We need a small window for the infrared ports of a toy robot. It must pass 940 nm light and hide what is behind it. Each robot has four, so 240,000 a year: three side by side in the chest, 14 mm apart, and one in the back of the helmet.

Take the seat inside the shell as zero. The hole there is 11.25 mm across and narrows outward by 1° a side. The shell's outer skin is 6 to 7 mm in front of the seat and leans back 20° toward the top, at all four places. Above the chest holes the shell curves inward, so there is little room at the upper corners.

In the chest, a flat plate lies 1.4 mm behind the seat and holds the windows in. Its dividing ribs stand midway between neighbouring windows, 6.5 mm from their centres. Round each emitter it has a sleeve, 7.6 mm across, that reaches 2.8 mm in front of the seat. The windows must not turn.

The window has to fill a leaning hole, leave room for a sleeve and stay the right way up. I make it a hollow cup with a flange, injection moulded in infrared-passing polycarbonate that looks black.

The cup is 11 mm across at the flange, with 1° of draft to match the hole. Its end is cut at 20°, so it follows the skin; the centre stands 6.4 mm in front of the seat, close to the surface. The 8.4 mm bore clears the 7.6 mm sleeve. The end is 1.6 mm thick, with a shallow dish 0.4 mm deep as a lens detail.

The flange is 1.4 mm thick and fills the gap between seat and plate. It is 12.6 mm wide, which leaves 0.2 mm to a dividing rib, and one rib is enough to stop it from turning. In the helmet it is cemented. Its upper corners have a 4 mm radius to clear the shell's curve; the lower ones have 1 mm. Because all four places lean alike, one mould serves them.

The part in CadQuery (millimetres):

```python
"""Sensor window. A cup whose face leans with the chest; its oblong flange keeps it from turning.

Y points up and Z outward. Z = 0 is the back of the flange, so the shell's seat lies at Z = 1.4.
PORT_FACE and PORT_SEAT count from the plane where the torso's front and rear halves meet; only their difference matters here.
"""

import math
import cadquery as cq

DRAFT = 1
PORT_D = 11
PORT_FACE = 62.4
PORT_TILT = 20
PORT_SEAT = 56
PORT_FLANGE = (6.3, 6.9, 1.4)


def tan(degrees):
    return math.tan(math.radians(degrees))


def beyond(plane, offset=0):
    """A block that covers everything outward of the plane."""
    return cq.Workplane(plane).workplane(offset=offset).box(40, 40, 20, centered=(True, True, False))


across, high, flange = PORT_FLANGE
face = cq.Plane(origin=(0, 0, PORT_FACE - PORT_SEAT + flange), xDir=(1, 0, 0), normal=(0, tan(PORT_TILT), 1))

# its upper corners clear the chest's slope
outline = (
    cq.Sketch()
    .rect(2 * across, 2 * high - 0.6)
    .vertices("<Y")
    .fillet(1)
    .reset()
    .vertices(">Y")
    .fillet(4)
    .reset()
)
window = cq.Workplane("XY").center(0, -0.3).placeSketch(outline).extrude(flange, taper=DRAFT)

cup = (
    cq.Workplane("XY", origin=(0, 0, flange))
    .circle(PORT_D / 2)
    .extrude(14 - flange, taper=DRAFT)
    .cut(beyond(face))
)
bore = (
    cq.Workplane("XY")
    .circle((PORT_D - 2.6) / 2)
    .extrude(14, taper=DRAFT)
    .cut(beyond(face, -1.6))
)
# the sunk lens
lens = cq.Workplane(
    obj=cq.Solid.makeCone(3.5, 3.5 + 1.4 * tan(30), 1.4, face.toWorldCoords((0, 0, -0.4)), face.zDir)
)

result = window.union(cup).cut(bore).cut(lens)
```
